The motor's shaft, 14 mm with a 5 mm key, plugs into this one, which drives a bevel gear in a right-angle gearbox: 13 N m both ways, up to 2,500 rpm, 1,500 a year. From the crossing of the axes, positive toward the motor: the motor's face is at 42.5 and its shaft ends at 5.5; a bearing of 25 mm bore sits from 21.5 to 33.5 with a DIN 471 circlip; the gear, 15 mm bore with a 5 × 5 × 12 key, sits from -15.5 to -28, then a 0.5 shim, then a 15 mm bearing to -39.5. A washer turns on the output axis 12.5 mm from the crossing, and the shaft, with gear and bearings, must come out again toward the motor, once that washer and the driven gear behind it have been taken out.

The washer sets the body: at 23 mm across, it passes with 1.0 mm to spare. Inside goes a 14 mm bore down to 4.5, which leaves 1 mm behind the motor's shaft. Its keyway is 2.3 deep, and 1.9 mm of wall remains at its corners. That is enough for 13 N m in tempered 42CrMo4.

The bore is blind because the solid tail beyond it carries the gear, so the motor's keyway is sunk by EDM. An M6 thread in the floor takes a screw that draws the group out.

The shaft is turned from bar, then both journals, 25.01 and 15.01 mm, are ground between the bore's mouth and a centre in the tail, so they share one axis. Undercuts at the shoulders let the wheel run out. A 29 mm collar stops the front bearing, and the body's end stops the gear. The gear's key bears 13 N m / 7.5 mm = 1,730 N on 7 × 2 mm, or 124 MPa. The motor's key keeps its own play, as nothing clamps it.

The part in OpenSCAD (millimetres):

```openscad
// Input shaft. Origin at the apex; the motor's shaft slides in at +Z and drives by its key.

$fn = 96;

CUBE = 85;
EDGE = 0.5;  // chamfers
BREAK = 0.3;
TAP_ROOM = 3;  // drilled beyond each thread
SHAFT_TIGHT = 0.01;
KEY_TIGHT = 0.02;
RELIEF_W = 1.3;  // undercut at ground shoulders
RELIEF_H = 0.2;
B6202 = [15, 35, 11];  // input shaft
B6005 = [25, 47, 12];
CLIP25 = [25, 23.9, 1.2];  // seat, groove, thickness
CLIP_PLAY = 0.1;
KEY_W = 5;
KEY_IN_SHAFT = 3;
KEY_IN_HUB = 2.3;
GEAR_KEY_L = 12;
BEVEL_TOE = 15.5;
BEVEL_BACK = 28;
SHIM_T = 0.5;
MOTOR_SHAFT_D = 14;  // keyed hub 14, depth from the motor face
MOTOR_SHAFT_L = 38;
INPUT_END = 37;
INPUT_SHOULDER = 21.5;
INPUT_BODY_D = 23;
COLLAR_D = 29;
COLLAR_L = 3;
PULL_SCREW = 6;  // in the bore's floor: draws the shaft out with its gear and both bearings
PULL_CORE = 5;
PULL_TAP_L = 9;
CENTRE_D = 4;  // 60 degree centre holes
HALF = CUBE / 2;
BEVEL_BEARING = BEVEL_BACK + SHIM_T;  // from the apex to the bearing behind each bevel gear
GEAR_KEY_AT = (BEVEL_TOE + BEVEL_BACK) / 2;
INPUT_TAIL = BEVEL_BEARING + B6202[2] - EDGE;
INPUT_CLIP = INPUT_SHOULDER + B6005[2];

tail = B6202[0] + SHAFT_TIGHT;
journal = B6005[0] + SHAFT_TIGHT;
bottom = HALF - MOTOR_SHAFT_L;
eps = 0.01;

function half_point(corner) = [corner[0] / 2, corner[1]];

// Corners [diameter, z] of a turned outline; a third number chamfers that corner.
function broken(corners) = let (n = len(corners)) [
    for (k = [0 : n - 1])
        let (p = half_point(corners[k]), size = corners[k][2])
        each len(corners[k]) < 3 ? [p] : [
            for (j = [(k + n - 1) % n, (k + 1) % n])
                let (way = half_point(corners[j]) - p)
                p + way * size / norm(way)
        ]
];

// Half section of a turned piece, to be revolved about Z.
module section(corners) {
    polygon(broken(corners));
}

// Half section of a groove or a plain ring.
module band(d1, d2, z, width) {
    section([[d1, z], [d2, z], [d2, z + width], [d1, z + width]]);
}

module clip_groove(clip, z) {
    band(clip[1], 2 * clip[0] - clip[1], z, clip[2] + CLIP_PLAY);
}

module relief(d, z) {
    band(d - 2 * RELIEF_H, d + 2 * RELIEF_H, z, RELIEF_W);
}

// Keyway for a round-ended key, on the +X side of a shaft.
module key_seat(shaft_d, z, length, width = KEY_W - KEY_TIGHT) {
    translate([shaft_d / 2 - KEY_IN_SHAFT, 0, z])
        hull()
            for (side = [-1, 1])
                translate([0, 0, side * (length - width) / 2])
                    rotate([0, 90, 0])
                        cylinder(d = width, h = KEY_W);
}

module hub_keyway(bore, z, length) {
    translate([0, -KEY_W / 2, z])
        cube([bore / 2 + KEY_IN_HUB, KEY_W, length]);
}

module turned() {
    rotate_extrude()
        difference() {
            section([
                [0, -INPUT_TAIL + CENTRE_D * cos(30)],
                [CENTRE_D, -INPUT_TAIL],
                [tail, -INPUT_TAIL, EDGE],
                [tail, -BEVEL_TOE],
                [INPUT_BODY_D, -BEVEL_TOE, BREAK],
                [INPUT_BODY_D, INPUT_SHOULDER - COLLAR_L],
                [COLLAR_D, INPUT_SHOULDER - COLLAR_L, EDGE],
                [COLLAR_D, INPUT_SHOULDER, BREAK],
                [journal, INPUT_SHOULDER],
                [journal, INPUT_END, BREAK],
                [MOTOR_SHAFT_D, INPUT_END, EDGE],
                [MOTOR_SHAFT_D, bottom],
                [0, bottom]
            ]);
            clip_groove(CLIP25, INPUT_CLIP);
            relief(B6005[0], INPUT_SHOULDER);
            relief(B6202[0], -BEVEL_TOE - RELIEF_W);
        }
}

difference() {
    turned();
    translate([0, 0, bottom - PULL_TAP_L])
        cylinder(d = PULL_SCREW, h = PULL_TAP_L + eps);
    translate([0, 0, bottom - PULL_TAP_L - TAP_ROOM])
        cylinder(d = PULL_CORE, h = PULL_TAP_L + TAP_ROOM + eps);
    hub_keyway(MOTOR_SHAFT_D, bottom, MOTOR_SHAFT_L);
    key_seat(B6202[0], -GEAR_KEY_AT, GEAR_KEY_L);
}
```
